- Carries the two devices of a flush wall switch in its wall box, and holds the cover plate. Datum: centre of the frame, z = 0 at the wall, outward positive.
- Wall box: M4 screws at y = ±41.75 mm; opening 50 x 95 mm, clear except at the screw lugs.
- Plate: M3.5 x 0.6 screws at y = ±50.5, driven from the front. The plate has 5.2 mm recesses there, up to z = 2.3.
- Devices enter from behind, 39.4 wide, up to z = -0.2. Their claws, 8.4 wide, sit at y = -23.6, 0 and 23.6. They spring outward against faces at x = ±22, with barbs 0.7 proud from z = -8.2 to -6.2.
- Device fronts pass through within x = ±18.85, y = ±34.7. Panel hooks, 8 wide, catch behind edges at x = ±19, y = -11.8.
- A 50 N push lands on the front at x = 20.7, y = 18.9 and 43.2.
- Dry indoor use; 200,000 a year.

The frame must stay stiff around a large opening and keep its screws tight for years, so it is steel: 1 mm galvanised DX51D, made in a progressive die.

The 38 x 71.2 mm window leaves side strips only 4 mm wide. Flanges folded back to z = -10.5 turn them into angles, which resist the 50 N push. The same flanges give the claws their faces at x = ±22. Slots of 9 x 2.2 mm take the barbs, whose shoulders rest on the slots' rear edges.

One millimetre of sheet holds fewer than two turns of an M3.5 thread. Collars drawn 1.1 mm out of the face give 2.1 mm, or three and a half turns, and fit the plate's recesses.

The box screws pass through slots 10 mm long and 4.5 mm wide, so the unit can be set straight on a crooked box. The window's corners have a 2.5 mm radius.

CAD program (CadQuery, mm):

```python
"""Frame."""

import cadquery as cq

BOX_PITCH, PLATE_PITCH, POSITION = 83.5, 101, 23.6  # M4 box screws, M3.5 plate screws, devices
FRAME_W, FRAME_H, FRAME_T, FRAME_WINDOW, FRAME_R = 41, 110, 1, (38, 71.2), 2.5
FLANGE_X, FLANGE_L, FLANGE_Z = 22, 90, -10.5  # inner face, length, edge
SLOT_L, SLOT_Z = 9, (-8.2, -6)  # for the claws
BOX_SLOT, SPARE_HOLE, SPARE_AT, COLLAR_H = (10, 4.5), 4.5, (11, 49.5), 1.1
SCREW_D = 3.5


r = FRAME_T
plate = cq.Workplane("XY").rect(FRAME_W, FRAME_H).extrude(FRAME_T).edges("|Z").fillet(3)

# bent sheet: a flat with a flange down each side
inside = (
    cq.Workplane("XY", origin=(0, 0, FLANGE_Z))
    .rect(2 * FLANGE_X, FLANGE_L)
    .extrude(-FLANGE_Z)
    .edges("|Y and >Z")
    .fillet(r)
)
flanges = (
    cq.Workplane("XY", origin=(0, 0, FLANGE_Z))
    .rect(2 * (FLANGE_X + FRAME_T), FLANGE_L)
    .extrude(FRAME_T - FLANGE_Z)
    .edges("|Y and >Z")
    .fillet(r + FRAME_T)
    .cut(inside)
    .edges("|X and <Z")
    .fillet(2)
)

window = cq.Workplane("XY").rect(*FRAME_WINDOW).extrude(FRAME_T).edges("|Z").fillet(FRAME_R)
box_slots = cq.Workplane("XY").rarray(1, BOX_PITCH, 1, 2).slot2D(*BOX_SLOT).extrude(FRAME_T)
spare_holes = (
    cq.Workplane("XY")
    .rarray(2 * SPARE_AT[0], 2 * SPARE_AT[1], 2, 2)
    .circle(SPARE_HOLE / 2)
    .extrude(FRAME_T)
)
claw_slots = (
    cq.Workplane("YZ", origin=(0, 0, sum(SLOT_Z) / 2))
    .rarray(POSITION, 1, 3, 1)
    .rect(SLOT_L, SLOT_Z[1] - SLOT_Z[0])
    .extrude(FRAME_W, both=True)
    .edges("|X")
    .fillet(0.5)
)

# drawn collars, tapped three and a half turns
collars = (
    cq.Workplane("XY", origin=(0, 0, FRAME_T))
    .rarray(1, PLATE_PITCH, 1, 2)
    .circle((SCREW_D + FRAME_T) / 2)
    .extrude(COLLAR_H)
)
screw_holes = (
    cq.Workplane("XY")
    .rarray(1, PLATE_PITCH, 1, 2)
    .circle(SCREW_D / 2)
    .extrude(FRAME_T + COLLAR_H)
)

result = (
    plate.union(flanges)
    .cut(window)
    .cut(box_slots)
    .cut(spare_holes)
    .cut(claw_slots)
    .union(collars)
    .cut(screw_holes)
)
```
